Please design the housing for a robot arm's shoulder and elbow joints; we need 2,000 a year. Datum: front face z = 0 on the joint axis, side port along +x at z = 62.

- Mouth: seal ring Ø112 x 3, then a Ø110 reducer. Its flange seats at z = 42 with a Ø85.03 pilot 2 long and twelve M4 on Ø102, one toward the port.
- Stator: Ø85, z = 45 to 69, bonded.
- Rear flange: Ø102, pilot Ø81.97, seat z = 76, four M4 on Ø94 at 45° to the port.
- Cover: Ø115, lip Ø110.9 and 3 deep, rim plane tilted 21° through z = 103, high over the port.
- Port: a Ø95.97 plug seats at x = 59, with sixteen radial M4 at x = 64.7, the first 11.25° from +z, and a 3 mm dowel at radius 44.5, 5° from +z toward -y. A Ø115 collar starts at x = 60.

The port takes 280 N m of bending and the joint 296 N m in a stop. Wires pass from cover to port. IP54.

The port has to be hollow behind a narrower seat: 104 mm wide inside, 84 mm at the neck. That needs a sand core, so this is an A356 gravity die casting with its seats machined.

A 10 mm web at z = 42 takes the reducer's bolts, so the joint torque enters there. The wall round the reducer carries little and can be 2.3 mm. Behind the web the stator sits in a Ø94 sleeve with about 4.5 mm of wall, and stops on a shoulder at z = 69. The outer wall is 4 mm, which leaves a ring-shaped space for the wires on their way to the port.

The tilted rim suits the port: the port's top is at z = 119 and the rim there at 125, while on the far side it drops to 81 and opens the joint to hands.

The port's spigot is 106 outside and 96 inside. With the screw holes taken off, 280 N m gives about 10 MPa.

The model, in FreeCAD:

```python
"""Arm housing."""

import FreeCAD as App
import Part
from FreeCAD import Vector
import math

BOND_PLAY = 0.06
LEAD, STOCK, CAST_ROOT = 0.4, 1.5, 1.6              # lead-in chamfer; stock on castings, and their inside corners
PITCH, CLEARANCE = 0.7, 4.5                         # M4
SUNK_HEAD = 2.24                                    # ISO 10642, times the thread

d, port_d, port_z, blend, band = 115, 114, 62, 8, 9
rim_z, top_z = 103, 138
# spigot and output flange
spigot_d, socket_d, ledge_d, tuck, ledge_z, screw, count = 106, 96, 84, 3, -10, 4, 16
dowel_d, dowel_r, dowel_angle, slide_d = 3, 44.5, 5, 112
# inside of the casting
wall, port_wall, web, sleeve_d, sleeve_z, lug_w = 4, 5, (42, 52), 94, 76, 10
# hat-type strain wave reducer, size 25: 12 M4 on 102 into the housing
gear_d, bolts, bolt_r = 110, 12, 51
# motor and rear flange
stator_d, coil_d, iron = 85, 81, (45, 69)
rear_d, rear_t, rear_r, rear_screw = 102, 5, 47, 12

RIM_SLOPE = 21
RIM_LAND, SEAT_DEPTH, SEAT_ROOT = 2, 6.5, 2.5       # the housing's seat for the cap's lip
LEDGE_T = 5
LUG_ANGLE = 45
ARM_PORT = 60
ARM_TUCK = 1                                        # under the collars

mouth_d, room_d, pilot_d = gear_d + 0.4, d - 2 * wall, coil_d + 1
cap_seat_d = d - 2 * RIM_LAND
rim_start, bolt_start = 180 / count, LUG_ANGLE + 180 / bolts
web_thread, lug_thread = web[1] - web[0] + 2, rear_screw - rear_t + 1.5
O, X, Y, Z = Vector(0, 0, 0), Vector(1, 0, 0), Vector(0, 1, 0), Vector(0, 0, 1)


def polar(r, angle, z=0.0):
    a = math.radians(angle)
    return Vector(r * math.cos(a), r * math.sin(a), z)


def around(count, start=0.0):
    return [start + k * 360 / count for k in range(count)]


def turned(outside):
    """Revolves the half section between a wall of points (r, z) and the axis."""
    points = [(0, outside[0][1]), *outside, (0, outside[-1][1])]
    points = [Vector(r, 0, z) for r, z in points if r or z is not None]
    return Part.Face(Part.makePolygon(points + points[:1])).revolve(O, Z, 360)


def tapped(thread, depth, place, way):
    return [Part.makeCylinder(thread / 2, depth, place, way),
            Part.makeCylinder((thread - PITCH) / 2, depth + 2 * PITCH, place, way)]


def under(z):
    """The space from z = 0 up to a plane through the axis at z that rises toward the side port."""
    rise = math.tan(math.radians(RIM_SLOPE))
    corners = [Vector(-d, -d, 0), Vector(2 * d, -d, 0),
               Vector(2 * d, -d, z + 2 * d * rise), Vector(-d, -d, z - d * rise)]
    return Part.Face(Part.makePolygon(corners + corners[:1])).extrude(Vector(0, 2 * d, 0))


def tee():
    """Barrel and side port, blended, and longer at all three ends than any housing."""
    barrel = Part.makeCylinder(d / 2, 2 * d, Vector(0, 0, port_z - d)).rotated(O, Z, 180)
    skin = barrel.fuse(Part.makeCylinder(port_d / 2, 1.2 * d, Vector(0, 0, port_z), X))
    return skin.makeFillet(blend, [e for e in skin.Edges if isinstance(e.Curve, Part.BSplineCurve)])


def housing_room(neck_x, neck_d):
    """The hollow of a housing: reducer room, stator sleeve, pocket with four lugs, and the way to the port."""
    stator_r = (stator_d + BOND_PLAY) / 2
    bore = turned([(mouth_d / 2, -20), (mouth_d / 2, web[0]), (stator_r + LEAD, web[0]), (stator_r, web[0] + LEAD),
                   (stator_r, iron[1]), (pilot_d / 2, iron[1]), (pilot_d / 2, top_z + 20)])
    sleeve_top = sleeve_z + STOCK

    room = Part.makeCylinder(room_d / 2, top_z + 20 - web[1], Vector(0, 0, web[1])).rotated(O, Z, LUG_ANGLE + 90)
    room = room.makeFillet(2, [e for e in room.Edges if e.BoundBox.ZMax < web[1] + 1])

    port_r = port_d / 2 - port_wall
    way = turned([(port_r, 0), (port_r, neck_x), (neck_d / 2, neck_x), (neck_d / 2, 1.3 * d)])
    way = way.transformed(App.Placement(Vector(0, 0, port_z), App.Rotation(Y, 90)).toMatrix())
    way = way.cut(Part.makeCylinder(mouth_d / 2 + wall - 0.7, web[1]).rotated(O, Z, 180))
    room = room.fuse(way).removeSplitter()

    # sleeve with a rounded foot
    r, foot = sleeve_d / 2, 2.4
    slant = foot * (1 - math.sqrt(0.5))
    outline = Part.makePolygon([Vector(r, 0, web[1] + foot), Vector(r, 0, sleeve_top), Vector(0, 0, sleeve_top),
                                O, Vector(r + foot, 0, 0), Vector(r + foot, 0, web[1])])
    arc = Part.Arc(Vector(r + foot, 0, web[1]), Vector(r + slant, 0, web[1] + slant), Vector(r, 0, web[1] + foot))
    sleeve = Part.Face(Part.Wire(outline.Edges + [arc.toShape()])).revolve(O, Z, 360).rotated(O, Z, LUG_ANGLE)

    lug_l = 2 * (room_d / 2 - rear_r) + 5
    lug = Part.makeBox(lug_l, lug_w, sleeve_top - web[1] + 1, Vector(rear_r - lug_l / 2, -lug_w / 2, web[1] - 1))
    lug = lug.makeFillet(2, [e for e in lug.Edges if e.BoundBox.ZLength > 1])
    room = room.cut([sleeve] + [lug.rotated(O, Z, a) for a in around(4, LUG_ANGLE)]).removeSplitter()

    aside = math.degrees(math.asin(lug_w / sleeve_d))
    roots = [Part.Vertex(polar(sleeve_d / 2, a + side * aside, sleeve_z - 5))
             for a in around(4, LUG_ANGLE) for side in (-1, 1)]
    room = room.makeFillet(CAST_ROOT, [min(room.Edges, key=lambda e: e.distToShape(root)[0]) for root in roots])
    return room.fuse(bore)


def cap_seat():
    """The bore under the rim that takes the cap's lip."""
    seat = Part.makeCylinder(cap_seat_d / 2, top_z).rotated(O, Z, 180)
    seat = seat.cut(under(rim_z - SEAT_DEPTH / math.cos(math.radians(RIM_SLOPE))))
    return seat.makeFillet(SEAT_ROOT, [e for e in seat.Edges if isinstance(e.Curve, Part.Ellipse)])


def cut_spigot(piece, place, tuck):
    """Machines a spigot: outside to go under the collar, a socket with a ledge for the plug, screw and dowel holes."""
    r, socket_r = spigot_d / 2, socket_d / 2
    corners = [Vector(x, 0, z) for x, z in ((d, -band), (d, tuck + 99), (0, tuck + 99), (0, tuck),
                                            (r - 0.5, tuck), (r, tuck - 0.5), (r, -band))]
    outside = Part.Face(Part.makePolygon(corners + corners[:1])).revolve(O, Z, 360)
    socket = turned([(socket_r, ledge_z), (socket_r, tuck - 0.5), (socket_r + 0.5, tuck)])
    for tool in (outside, socket):
        piece = piece.cut(tool.transformed(place.toMatrix()))

    hole_r, head = CLEARANCE / 2, SUNK_HEAD * screw / 2
    countersunk = turned([(hole_r, -(r - socket_r + 1)), (hole_r, hole_r - head), (head + 1, 1)])
    holes = []
    for a in around(count, rim_start):
        at = App.Placement(polar(r, a, 0.2 - band / 2), App.Rotation(Z, polar(1, a)))
        holes.append(countersunk.transformed((place * at).toMatrix()))
    dowel = Part.makeCylinder((dowel_d + 0.1) / 2, LEDGE_T + 1, polar(dowel_r, dowel_angle, ledge_z), -Z)
    holes.append(dowel.transformed(place.toMatrix()))
    return piece.cut(holes)


port = ARM_PORT

piece = tee().common(under(rim_z))
# the port's hollow narrows behind the ledge
piece = piece.cut(housing_room(port + band + ledge_z - LEDGE_T, ledge_d))

# seats for the cap, the slide ring and the rear flange
piece = piece.cut(cap_seat())
piece = piece.cut(turned([(slide_d / 2 + LEAD, 0), (slide_d / 2, LEAD), (slide_d / 2, tuck)]))
piece = piece.cut(Part.makeCylinder(rear_d / 2 + 0.5, STOCK + 1, Vector(0, 0, sleeve_z)))

threads = []
for a in around(bolts, bolt_start):
    threads += tapped(screw, web_thread, polar(bolt_r, a, web[0]), Z)
for a in around(4, LUG_ANGLE):
    threads += tapped(screw, lug_thread, polar(rear_r, a, sleeve_z), -Z)
for thread in threads:
    piece = piece.cut(thread)

port_place = App.Placement(Vector(port + band, 0, port_z), App.Rotation(Z, -Y, X, "ZXY"))
piece = cut_spigot(piece, port_place, ARM_TUCK)

result = piece.removeSplitter()
Part.show(result)
```
